Part of a welded aluminium silencer on a small two-stroke drone engine: the piece that joins the silencer's can to the cylinder.

- The cylinder offers a flat exhaust pad, 18 x 92 mm with round ends. Its port is 12 x 36 mm with 4 mm corners, in the middle and in line with the pad.
- Two M5 tapped holes, 10 mm deep, lie 38 mm either side of the port's centre. A 0.5 mm gasket goes between.
- The can is a 55 x 1 mm aluminium tube, parallel to the pad's long side. Its axis is 33.5 mm from this piece's sealing face.
- The can is welded shut before fitting, so the screws must be put in and tightened from its far side, with no gas leaking past them.
- Hot exhaust gas and constant vibration.
- Yearly need: 720.

The screws sit behind a closed can, so the way to reach them decides the shape. I put a hollow pillar over each one. It runs straight through the can and ends flush with the far side, 61 mm from the sealing face. A hex key goes down the 9.5 mm bore, and a weld round the pillar's end keeps the gas in.

The flange copies the cylinder's pad, 18 x 92 mm, and is 11 mm thick. The can's near side starts 6 mm from the sealing face, so the flange passes through the can's wall and leaves its edge free for welding. The screw heads bear on the flange itself, not on the thin can. An M5 x 20 screw then reaches 8.5 mm into the cylinder.

Flange and pillars are milled as one piece from 6061, which welds to the can: port and flange from one side, pillars from the other. The pillars are 13 mm across, with walls of 1.75 mm. It stays uncoated for the weld.

The model, in CadQuery:

```python
"""Silencer header. The exhaust flange; its two pillars carry the screws through the can."""

import cadquery as cq

SIDES = (1, -1)
CLEAR = {3: 3.4, 4: 4.5, 5: 5.5, 6: 6.6, 8: 9}  # ISO 273 medium
GASKET_T = 0.5
EXHAUST_FACE = 44
EXHAUST_SCREW = 38
EXHAUST_PORT = (12, 36)
EXHAUST_BAR = (18, 92)
CAN_Y = 78
CAN_D = 55
PILLAR_D = 13
HEADER_T = 11

PILLAR_END = CAN_Y + CAN_D / 2 - EXHAUST_FACE - GASKET_T
HEADER_HOLES = [(0, s * EXHAUST_SCREW) for s in SIDES]

bar = cq.Workplane("XY").slot2D(EXHAUST_BAR[1], EXHAUST_BAR[0], 90).extrude(HEADER_T)
pillars = cq.Workplane("XY").pushPoints(HEADER_HOLES).circle(PILLAR_D / 2).extrude(PILLAR_END)
port = cq.Workplane("XY").rect(*EXHAUST_PORT).extrude(HEADER_T).edges("|Z").fillet(4)

result = (
    bar.union(pillars)
    .cut(port)
    .faces(">Z")
    .workplane(origin=(0, 0, PILLAR_END))
    .pushPoints(HEADER_HOLES)
    .cboreHole(CLEAR[5], 9.5, PILLAR_END - HEADER_T)
)
```
